- A laser sensor on a round robot looks out to the right and measures the distance to the wall. This part covers it and fills the view through the bumper.
- Datum: the robot's vertical axis and the floor.
- Sensor face: flat, 156.8 mm to the right, from 13 to 51 mm ahead and 33.5 to 66.5 mm up.
- Its two optics are 10 mm wide and 16 high, centred 22 and 39 mm ahead, 48 mm up.
- The bumper has an opening of about 45 × 34 mm, centred 35.5 mm ahead and 50 mm up. Its inside lies at about 172.4 mm radius there. The bumper moves 3 mm back and 1 mm sideways, so stay inside 170 mm radius.
- Dust, damp and knocks; the optics need a smooth, even pane.
- 300,000 a year.

The sensor's face is flat and lies up to 15 mm behind a curved bumper. A bare pane would leave a gap round it through which dust and light get in. So pane and surround are one piece: a flat pane on the sensor, at the bottom of a hood that reaches out to the bumper.

Polycarbonate takes a polish and stands knocks. It is injection moulded in a polished cavity and gated at the pane's lower edge, away from the optics.

The pane is 1.2 mm thick and about 36 × 31 mm, which covers both optics with room to spare. The hood's walls lean 2° inside, so the core draws out without scratching them.

Left solid, the hood's front wall would be a block nearly 9 mm wide and up to 5 mm deep, four times the pane's thickness. It would sink where it shows, and pull on the pane as it cools. So it is hollowed from the back, from 51.7 to 57.3 mm ahead and 34 to 66 mm up, which leaves walls of about 1.6 mm, and 1.9 mm above and below. The sensor's face ends 51 mm ahead, so it keeps its whole seat.

Outside, the hood measures 46.8 × 35.8 mm, a little more than the bumper's opening, so no gap shows when it is seen square on. Between the hood's end and the bumper's inside a slit of about 3 mm stays open for the bumper's travel. It shows at a slant, and some dust and light still get in there. The hood's end follows a radius of 169.4 mm, which keeps it clear of the bumper at full travel. It is cemented to the sensor, so no screw takes up room.

CAD program (build123d, mm):

```python
"""Edge window."""

from math import radians, sin, tan
from build123d import *

DRAFT = 0.6
ROOT = 0.8  # radius of inside corners, half of a thin wall
EDGE_GAP = (-57.5, -13.5, 33.5, 66.5)
EDGE_PANE = (-50, -14, 34.5, 65.5)
EDGE_PANE_X = -158
PLANES = {"x": Plane.YZ, "y": Plane.XZ, "z": Plane.XY}


def disc(d, at=(0, 0)):
    return Face(Wire.make_circle(d / 2)).moved(Location(tuple(at)))


def outline(*corners):
    """A closed sketch through corners (u, v), or (u, v, radius) where they are rounded."""
    runs = []
    for before, corner, after in zip(corners[-1:] + corners[:-1], corners, corners[1:] + corners[:1]):
        at = Vector(corner[:2])
        if len(corner) < 3 or not corner[2]:
            runs.append([at])
            continue
        back, on = (Vector(before[:2]) - at).normalized(), (Vector(after[:2]) - at).normalized()
        half, radius = radians(back.get_angle(on)) / 2, corner[2]
        runs.append([at + back * radius / tan(half), at + (back + on).normalized() * (radius / sin(half) - radius), at + on * radius / tan(half)])
    edges = []
    for run, following in zip(runs, runs[1:] + runs[:1]):
        if len(run) == 3:
            edges.append(Edge.make_three_point_arc(*run))
        if (following[0] - run[-1]).length > 1e-5:
            edges.append(Edge.make_line(run[-1], following[0]))
    face = Face(Wire(edges))
    return face if face.normal_at().Z > 0 else -face


def rect(u0, u1, v0, v1, r=0, grow=0):
    u0, u1, v0, v1 = min(u0, u1) - grow, max(u0, u1) + grow, min(v0, v1) - grow, max(v0, v1) + grow
    return outline((u0, v0, r), (u1, v0, r), (u1, v1, r), (u0, v1, r))


def prisms(sketch, start, end, draft=DRAFT, along="z"):
    """The sketch, true at start, extruded to end; from 3 mm on it narrows by the draft. Along x it is drawn in (y, z), along y in (x, z)."""
    sign, solids = -1 if along == "y" else 1, []
    way = Vector(0, 0, sign * (end - start))
    for face in [f for s in (sketch if isinstance(sketch, list) else [sketch]) for f in s.faces()]:
        solid = Solid.extrude(face.moved(Location((0, 0, sign * start))), way)
        if draft and (way.length > 3 or draft != DRAFT):
            solid = solid.draft([f for f in solid.faces() if abs(f.normal_at().Z) < 0.5], Plane((0, 0, sign * start), z_dir=way), draft)
        solids.append(solid.moved(PLANES[along].location))
    return solids


def prism(sketch, start, end, draft=DRAFT, along="z"):
    return prisms(sketch, start, end, draft, along)[0]


def hollow(sketch, start, end, r=ROOT, draft=DRAFT, along="z"):
    """A pocket whose floor meets its walls in a radius."""
    for room in prisms(sketch, start, end, draft, along):
        add(room.fillet(r, edges_at(room, end, along)), mode=Mode.SUBTRACT)


def edges_at(shape, level, along="z"):
    """The edges that lie wholly on one level."""
    return shape.edges().filter_by(lambda edge: all(abs(tuple(edge @ t)["xyz".index(along)] - level) < 1e-4 for t in (0, 0.3, 1)))


with BuildPart() as part:
    # a pane at the bottom of a flared hood, which reaches out to the bumper
    add(prism(rect(*EDGE_GAP, 3, grow=1.4), EDGE_PANE_X + 1.2, -172, along="x") & prism(disc(2 * 169.4), 20, 80, 0))
    hollow(rect(*EDGE_PANE, 2, grow=0.5), -172, EDGE_PANE_X, ROOT, 2, "x")
    # the front wall is hollowed from the back to about 1.6, so that it neither sinks nor pulls on the pane
    add(prism(outline((-156, -57.3), (-156, -51.7), (-159.6, -51.7, ROOT), (-157.7, -57.3, ROOT)), 34, 66, 0), mode=Mode.SUBTRACT)

result = part.part
```
